On top of a camera drone stands a small turret whose infrared sensors look out on four sides. The part roofs the turret and clamps its contents. Datum: centre of the turret base's top face, z up, mm.

- The base is 24.6 across at its top.
- Inside stands a ring 22.0 across at z 0, leaning in by 1.5°, up to z 7.1. Inside, it is 18.4 across at its narrowest. Its four panes point along ±x and ±y. Each is 7.8 wide at z 0, narrows by 3° a side and ends at z 6.1. They stand out from the ring by 1.2 up to z 3.05 and by 0.6 above. They must stay uncovered.
- The sensor board, 19.4 across, has its top at z 2.1 and must be held down there.
- Two 1.4 x 5 thread-forming screws come up at (5.0, 5.3) and (-5.0, -5.3), with their heads seated at z 0.2.
- Knocks in transport; dry weather outdoors.
- Quantity: 100,000 a year.

The cap is a plain cup in injection-moulded ABS, 24.4 mm across at its foot and 8.5 mm high. That height is the ring's 7.1 mm, a little air and a 1.2 mm roof. Its wall is 1.1 mm thick and leans by 1.5°, like the ring inside, so that about 0.1 mm of gap stays even all the way up.

Four openings, 8 mm wide and 6.2 mm high, run up from the open edge. The panes fill them with 0.1 mm to spare. Because the openings reach the edge and narrow by 3° a side, the core can shut them off, and the mould needs no slides.

Two bosses hang from the roof and end on the sensor board at z 2.1. The screws pull them down, so the same pair holds the cap and clamps the board. Each screw has about 3 mm of thread in its boss. The roof's edge is rounded to 0.6 mm.

The part in CadQuery (millimetres):

```python
"""Turret cap."""

import cadquery as cq

WALL = 1.2
DRAFT = 1.0
SHUT_OFF = 3.0
HEIGHT = 56.0
SMALL_PILOT = 1.1
SMALL_BOSS = 3.2
TURRET_R = 12.2
TURRET_DECK = 47.5
WINDOW_W = 8.0
WINDOW_H = 6.2
SENSOR_Z = 1.3  # emitters lie under the sensor board and receivers on top of it
CAP_SCREWS = [(5.0, 5.3), (-5.0, -5.3)]
SMALL_BOARD_T = 0.8


def discs(places, d, z, height, draft):
    """Round solids that are d across at height z and narrow upward by the draft."""
    return cq.Workplane("XY", origin=(0, 0, z)).pushPoints(places).circle(d / 2).extrude(height, taper=draft)


def pilots(places, pilot, mouth, bottom):
    """Holes for thread-forming screws, with a lead-in."""
    holes = discs(places, pilot + 0.04, mouth, bottom - mouth, 0.5)
    return holes.union(discs(places, pilot + 0.6, mouth - 0.05, 0.4, 45))


CAP_H = HEIGHT - TURRET_DECK
PANES = [(WINDOW_W, 3 * TURRET_R), (3 * TURRET_R, WINDOW_W)]
KEY_H = SENSOR_Z + SMALL_BOARD_T

cap = (
    cq.Workplane("XY")
    .circle(TURRET_R)
    .extrude(CAP_H, taper=1.5)
    .faces(">Z")
    .edges()
    .fillet(0.6)
)
cap = cap.cut(cq.Workplane("XY").circle(TURRET_R - 1.1).extrude(CAP_H - WALL, taper=1.5))
for w, l in PANES:
    cap = cap.cut(cq.Workplane("XY").rect(w, l).extrude(WINDOW_H, taper=SHUT_OFF))

# Round bosses that are SMALL_BOSS across at their tip
cap = cap.union(discs(CAP_SCREWS, SMALL_BOSS, KEY_H, CAP_H - 0.5 - KEY_H, -DRAFT))
cap = cap.cut(pilots(CAP_SCREWS, SMALL_PILOT, KEY_H, CAP_H - WALL))

result = cap
```
